Two identical plates, one turned by 180°, shut the twin ports of a check valve and fold apart on a shared pin. Design one. Heights are from the seat plane.

- Seat: 60 mm bore split by a 12 mm rib; flat out to 70 mm; chamber bore 80 mm.
- Hinge pin: 6 mm, at 10 mm height, crossing the valve axis.
- Bearings: two PTFE sleeves, spigot 8.6 × 5 mm, flange 13 × 2.5 mm, its face flat to 11 mm diameter and crowned outside that to suit the chamber bore, pressed in from the side facing the chamber wall. Allow 0.25 mm of play at each lug face.
- Springs fill the middle 45 mm of the pin. Their legs press 18 mm from the hinge, 5 to 6 mm below its axis.
- Stop: a 6 mm bar, 17.5 mm above the hinge, must catch the plate at 80 to 88°.
- Back pressure 17.6 bar, water at up to 80 °C.
- Quantity: 6,000 a year.

A half disc with two lugs suits investment casting, here in CF8. Only the sealing face and the lug holes are machined. The 75 mm diameter covers the seat with 2.5 mm to spare and, with the plate shut, clears the chamber by the same amount. As the plate swings, its sealing edge comes out to √(37.5² + 10²) = 38.8 mm from the valve axis, which leaves 1.2 mm to the chamber wall.

The plate is 4.5 mm thick, less a 1 mm hollow that leaves a narrow border to lap. Across the 24 mm port the remaining 3.5 mm sees 6 × (1.76 × 24² / 8) / 3.5² = 62 MPa, well under the 205 MPa yield.

The lugs are staggered, so that two like plates interleave. The partner's 13 mm lug eyes hang to 3.5 mm above the seat, where a full-thickness plate would foul them. The straight edge is therefore bevelled down to 2 mm. Each lug runs out into a tail that meets the stop bar at 85°. The 8.5 mm holes grip the sleeves with 0.1 mm of interference.

CAD program (OpenSCAD, mm):

```openscad
// Plate.

$fn = 96;
eps = 0.01;

SEAT_Z = 21.5;
CHAMBER_D = 80;
HINGE_Z = 31.5;
PIN_PITCH = 17.5;
PIN_D = 6;
PLATE_D = 75;
PLATE_T = 4.5;
HEEL_X = 0.8;
HEEL_T = 2;
BEVEL_X = 8;  // the bevel clears the other plate's lugs
HOLLOW_D = 56;
HOLLOW_X = 9;
HOLLOW_DEPTH = 1;
HOLLOW_CORNER = 3;
HINGE_H = HINGE_Z - SEAT_Z;
LUG_D = 13;
LUG_W = 5.5;
LUG_HOLE_D = 8.5;
OPEN_ANGLE = 85;
TAIL_L = 20;  // the tails of the lugs meet the stop pin
TAIL_H = HINGE_H - PIN_D / 2 + PIN_PITCH * cos(OPEN_ANGLE);
WASHER_T = 2.5;
WASHER_FACE_D = 11;  // outside its flat face it is crowned to the chamber's bore
WALL_Y = sqrt(pow(CHAMBER_D, 2) - pow(WASHER_FACE_D, 2)) / 2;
END_PLAY = 0.25;  // at each cast face of a lug
OUTER_LUG_Y = WALL_Y - END_PLAY - WASHER_T - LUG_W / 2;
INNER_LUG_Y = OUTER_LUG_Y - LUG_W - WASHER_T - 2 * END_PLAY;
LUG_YS = [-OUTER_LUG_Y, INNER_LUG_Y];  // staggered, so that two like plates interleave

module lug() {
    rotate([90, 0, 0])
        linear_extrude(LUG_W, center = true) {
            // The tail rises to the eye's widest point, so that the wax leaves its die
            polygon([
                [HEEL_X, HEEL_T],
                [TAIL_L + TAIL_H - HEEL_T, HEEL_T],
                [TAIL_L, TAIL_H],
                [LUG_D / 2 + HINGE_H - TAIL_H, TAIL_H],
                [LUG_D / 2, HINGE_H],
                [HEEL_X, HINGE_H]
            ]);
            translate([0, HINGE_H])
                circle(d = LUG_D);
        }
}

module hollow(depth) {
    linear_extrude(depth)
        offset(r = HOLLOW_CORNER)
            offset(delta = -HOLLOW_CORNER)
                intersection() {
                    circle(d = HOLLOW_D, $fn = 360);
                    translate([HOLLOW_X, -HOLLOW_D / 2])
                        square(HOLLOW_D);
                }
}

// Half a disc with two lugs, with stock on the sealing face.
module plate_casting(stock = 0) {
    difference() {
        intersection() {
            union() {
                rotate([90, 0, 0])
                    linear_extrude(2 * PLATE_D, center = true)
                        polygon([
                            [HEEL_X, -stock],
                            [PLATE_D, -stock],
                            [PLATE_D, PLATE_T],
                            [BEVEL_X, PLATE_T],
                            [HEEL_X, HEEL_T]
                        ]);
                for (y = LUG_YS)
                    translate([0, y, 0])
                        lug();
            }
            cylinder(h = PLATE_D, d = PLATE_D, center = true, $fn = 360);
        }
        translate([0, 0, -stock - eps])
            hollow(HOLLOW_DEPTH + stock + eps);
    }
}

module lug_hole() {
    translate([0, 0, HINGE_H])
        rotate([90, 0, 0])
            cylinder(h = 2 * PLATE_D, d = LUG_HOLE_D, center = true);
}

module plate() {
    difference() {
        plate_casting();
        lug_hole();
    }
}

plate();
```
